One upright plate in a tape-laying head aligns the tow's feed and cutting tools. Positions (x, z) are from the robot's flange and tool axis. The tow runs 38 in front of the near face.

- Root plate at x = 135: M6 screws into this part's edge at z = 5, 110, 150.
- Feed roller's bearing, 28 x 12: (285, 23). Its belt motor is 114 away at 69°: pilot 25, M4 on a 35 circle, shifted for tension.
- Near side: pulley axle M6 (205, 83); tube anchor M5 (150 and 170, 170); tow guide M5 (375, 430, 490; 32); tool bar M5 (350, 410, 490; 82); press post M6 (345; -18, -55).
- Far side: optics bracket M8 (400, 465; 135, 185); box M5 (217, 257; 156); belt guard M4, halfway to the motor, 23 to each side.
- Hoses pass at (365, 180) in a 25 mm grommet.
- The tool bar's knife shears the tow against an edge in the tow guide, with a gap of 0.05.
- The press roller's cheeks move below the plate's front part and reach up to z = 18.
- The optics weigh 11 kg, about 400 above their screws.
- 15 a year.

If pulley, feed roller, guide and cutting tools share one face, they line up sideways with the tow without adjustment. So this is a single flat plate in 6061, milled for true faces and joint edge.

Along the tow, the M5 holes leave guide and tool bar 0.25 mm of play each way, five times the knife's gap. So the guide must be set at assembly, with a 0.05 mm foil between the lowered knife and its edge, before the guide's screws are tightened.

It is 12 mm thick. The feed roller's bearing then sits flush in its bore, and the M6 threads in the rear edge keep 3 mm of metal on each side.

Parts on the near side are screwed from behind through plain holes, the belt motor through slots. Those on the far side use threads cut right through the plate. Round M4 holes of 4.5 mm would let the motor shift by only 0.25 mm to tension the belt. The length tolerance of this 300 mm belt can use up about 0.23 mm of that, so a long belt would stay slack. So the M4 screws pass through slots of 4.5 x 5.5 mm along the belt, and the pilot hole is 26 mm, which gives 0.5 mm and leaves about 0.27 mm to tension a long belt.

The optics act with 11 x 9.81 x 0.4 = 43 N m when held sideways. Over two screw rows 50 mm apart, that is about 430 N for each M8.

A leg 27 mm wide runs down to z = -66 for the press post. In front of it the plate ends at z = 24, which is 6 mm above the roller's cheeks. The upper front corner is cut away. Edges are chamfered by 0.5, and the plate is anodised.

CAD program (FreeCAD, mm):

```python
"""Module plate."""

import math
import FreeCAD as App
import Part
from FreeCAD import Vector

X, Z = Vector(1, 0, 0), Vector(0, 0, 1)
PITCH = {3: 0.5, 4: 0.7, 5: 0.8, 6: 1, 8: 1.25, 10: 1.5, 12: 1.75, 16: 2, 20: 2.5, 24: 3}
CLEAR = {3: 3.4, 4: 4.5, 5: 5.5, 6: 6.6, 8: 9, 10: 11, 12: 13.5, 16: 17.5, 20: 22, 24: 25}
EDGE_BREAK = 0.5  # the chamfer on cut edges that a hand meets


def polar(r, angle):
    return r * math.cos(math.radians(angle)), r * math.sin(math.radians(angle))


def circle(count, pcd, first):
    """Places on a pitch circle, from the first angle."""
    return [polar(pcd / 2, first + 360 * k / count) for k in range(count)]


def grid(us, vs):
    return [(u, v) for u in us for v in vs]


def outline(points, z):
    """A face through corners (u, v) or (u, v, radius)."""
    corners = [Vector(p[0], p[1], z) for p in points]
    runs = []  # the points where each corner starts and ends
    arcs = []
    for i, p in enumerate(points):
        corner = corners[i]
        if len(p) < 3:
            runs.append((corner, corner))
            arcs.append(None)
            continue
        before = (corners[i - 1] - corner).normalize()
        after = (corners[(i + 1) % len(corners)] - corner).normalize()
        half = before.getAngle(after) / 2
        reach = p[2] / math.tan(half)
        start, end = corner + before * reach, corner + after * reach
        middle = corner + (before + after).normalize() * (p[2] / math.sin(half) - p[2])
        runs.append((start, end))
        arcs.append(Part.Arc(start, middle, end).toShape())
    edges = []
    for i, arc in enumerate(arcs):
        if arc:
            edges.append(arc)
        edges.append(Part.makeLine(runs[i][1], runs[(i + 1) % len(runs)][0]))
    return Part.Face(Part.Wire(edges))


def moved(spots, to):
    return [(u + to[0], v + to[1]) for u, v in spots]


def mirrored(spots):
    """The same holes, seen from the other side."""
    return [(u, -v) for u, v in spots]


def bore(d, spots):
    """Cylinders right through the plate."""
    return [Part.makeCylinder(d / 2, PLATE_T + 2, Vector(u, v, -PLATE_T - 1), Z) for u, v in spots]


def slots(length, width, rotation, spots):
    """Round-ended slots right through the plate."""
    s, r = (length - width) / 2, width / 2
    wire = Part.Wire([
        Part.makeLine(Vector(-s, -r, 0), Vector(s, -r, 0)),
        Part.Arc(Vector(s, -r, 0), Vector(s + r, 0, 0), Vector(s, r, 0)).toShape(),
        Part.makeLine(Vector(s, r, 0), Vector(-s, r, 0)),
        Part.Arc(Vector(-s, r, 0), Vector(-s - r, 0, 0), Vector(-s, -r, 0)).toShape(),
    ])
    slot = Part.Face(wire).extrude(Vector(0, 0, PLATE_T + 2))
    turn = App.Rotation(Z, rotation)
    return [slot.transformed(App.Placement(Vector(u, v, -PLATE_T - 1), turn).toMatrix()) for u, v in spots]


BEARINGS = {"3001": (12, 28, 12)}
BEARING_FIT = 0.01
SEATS = {name: round(outside - BEARING_FIT, 2) for name, (_, outside, _) in BEARINGS.items()}
PLATE_T, TOW_PLANE = 12, 38
IDLER_R = 45
GEAR_MOTOR_PILOT = 25
ANCHOR_SCREWS = [(-10, 0), (10, 0)]
ADAPTER_L = 120
BACK_T = 15
MODULE_SCREWS = [(TOW_PLANE + PLATE_T / 2, v) for v in (-5, -110, -150)]
MODULE_SCREW_DEPTH = math.ceil(25 - 8.5 + 4 * PITCH[6])
ROLLER_D = 70
PRESS_REAR = 355
POST_SIDE_SCREWS = [(PRESS_REAR - 10, 18), (PRESS_REAR - 10, 55)]
TOW_Z = ROLLER_D / 2 + 3
RETURN_PULLEY = (205, TOW_Z + IDLER_R)
HEAD_ANCHOR = (RETURN_PULLEY[0] - IDLER_R, 170)
DRIVE_ROLLER_D = 30
DRIVE_ROLLER = (285, TOW_Z - DRIVE_ROLLER_D / 2)
FEED_BELT = 114
FEED_SLANT = 69
FEED_MOTOR = tuple(a + b for a, b in zip(DRIVE_ROLLER, polar(FEED_BELT, FEED_SLANT)))
FEED_GUARD_SCREWS, LEAD_WAY, GROMMET_D = grid((FEED_BELT / 2,), (-23, 23)), (365, 180), 25
GUIDE_T = 12
GUIDE_SCREWS = [(u, TOW_Z - GUIDE_T / 2) for u in (375, 430, 490)]
BAR_Z = 76
BAR_T = 12
BAR_SCREWS = [(u, BAR_Z + BAR_T / 2) for u in (350, 410, 490)]
MODULE_OUTLINE = [(ADAPTER_L + BACK_T, -20), (PRESS_REAR - 25, -20, 5), (PRESS_REAR - 25, -66, 5), (PRESS_REAR + 2, -66, 5), (PRESS_REAR + 2, 24, 5), (548, 24, 5), (548, 105, 20), (480, 212, 20), (ADAPTER_L + BACK_T, 212)]
BRACKET_SCREWS = grid((400, 465), (-135, -185))
BOX = (237, 156)
BOX_SCREWS = [(-20, 0), (20, 0)]


def make_module_plate():
    """x and y here are the brief's x and z. z = 0 is the near face, which carries the feed, the clamp and the knife; z points toward the tow."""
    plate = outline(MODULE_OUTLINE, -PLATE_T).extrude(Vector(0, 0, PLATE_T))
    rims = [e for e in plate.Edges if abs(e.Vertexes[0].Z - e.Vertexes[-1].Z) < 1e-6]
    plate = plate.makeChamfer(EDGE_BREAK, rims)

    holes = bore(SEATS["3001"], [DRIVE_ROLLER])
    holes += bore(GEAR_MOTOR_PILOT + 1, [FEED_MOTOR])  # the motor shifts in it to tension the belt
    feed_screws = moved(circle(4, 35, FEED_SLANT), FEED_MOTOR)
    holes += slots(CLEAR[4] + 1, CLEAR[4], FEED_SLANT, feed_screws)  # the motor's screws shift along the belt
    holes += bore(GROMMET_D, [LEAD_WAY])

    slant = App.Rotation(Z, FEED_SLANT)
    guard_screws = [slant.multVec(Vector(u, v, 0)) for u, v in FEED_GUARD_SCREWS]
    holes += bore(4, moved([(p.x, p.y) for p in guard_screws], DRIVE_ROLLER))

    # clearance holes
    holes += bore(CLEAR[6], [RETURN_PULLEY] + mirrored(POST_SIDE_SCREWS))
    holes += bore(CLEAR[5], moved(ANCHOR_SCREWS, HEAD_ANCHOR) + GUIDE_SCREWS + BAR_SCREWS)

    # tapped holes
    holes += bore(8, mirrored(BRACKET_SCREWS))
    holes += bore(5, moved(BOX_SCREWS, BOX))
    for _, v in MODULE_SCREWS:
        holes.append(Part.makeCylinder(6 / 2, MODULE_SCREW_DEPTH, Vector(ADAPTER_L + BACK_T, -v, -PLATE_T / 2), X))

    return plate.cut(holes)


result = make_module_plate()
Part.show(result)
```
